The stick of a small wooden digger has two flat sides, and this piece holds them apart and parallel. The sides are 2.5 mm plywood with inner faces 17 mm apart. Each has a slot for it, 8.25 mm along the stick and 2.6 mm across. The slots of the nearer spacer are centred 16 mm from a 2 mm pivot shaft.

When the bucket catches at one corner, 2 N acts 22 mm off the stick's middle and tries to twist the sides. Children do the assembly with a screwdriver and no glue, using the kit's one screw, 2.3 x 6 mm with a 5 mm collar. It's 40,000 a year.

The twist is only 2 N x 22 mm = 44 N mm, so what matters is a square shoulder that the sides can be pulled against. The body is 17 mm long between shoulders and 11 mm wide, which leaves 1.5 mm of shoulder on each side of an 8 mm tab. Its edge stays 9.5 mm clear of the pivot shaft.

It is laser cut from 2.5 mm plywood, the sheet that the slots are made for. Each end has a 1.8 mm slit running 4.2 mm into the body. A screw through the side reaches 3.5 mm in and bites the slit's walls; 8.6 mm of solid wood remains between the two slits. The tabs stop 0.3 mm short of the outer face, so the collar bears on the side and closes the joint. Small chamfers lead the tabs in.

The model, in CadQuery:

```python
"""Stick spacer. The origin is its own middle, not the pivot shaft; x runs along the stick, y from side to side."""

import cadquery as cq

PLY = 2.5  # basswood model plywood; set to each batch's measured thickness; the tabs follow, and the sides' slots must match
TAB_LEAD = 0.4
SCREW_TAB = 8
TAB_H = PLY - 0.3  # a tab ends short of the outer face, so that the screw's collar draws the joint shut
SLIT_W, SLIT_DEPTH = 1.8, 4.2  # the screw's pilot; its depth counts from the tab's shoulder
MAST_GAP = 17
SPACER_W = 11


def tabs(width, gap):
    """Sketch of two tabs with a lead-in, for side plates that stand `gap` apart along y."""
    return cq.Sketch().rect(width, gap + 2 * TAB_H).vertices().chamfer(TAB_LEAD).reset()


ends = cq.Workplane("XY").placeSketch(tabs(SCREW_TAB, MAST_GAP)).extrude(PLY / 2, both=True)
slits = (
    cq.Workplane("XY")
    .pushPoints([(0, -MAST_GAP / 2), (0, MAST_GAP / 2)])
    .rect(SLIT_W, 2 * SLIT_DEPTH)
    .extrude(PLY, both=True)
)
spacer = cq.Workplane("XY").box(SPACER_W, MAST_GAP, PLY).union(ends).cut(slits)

result = spacer
```
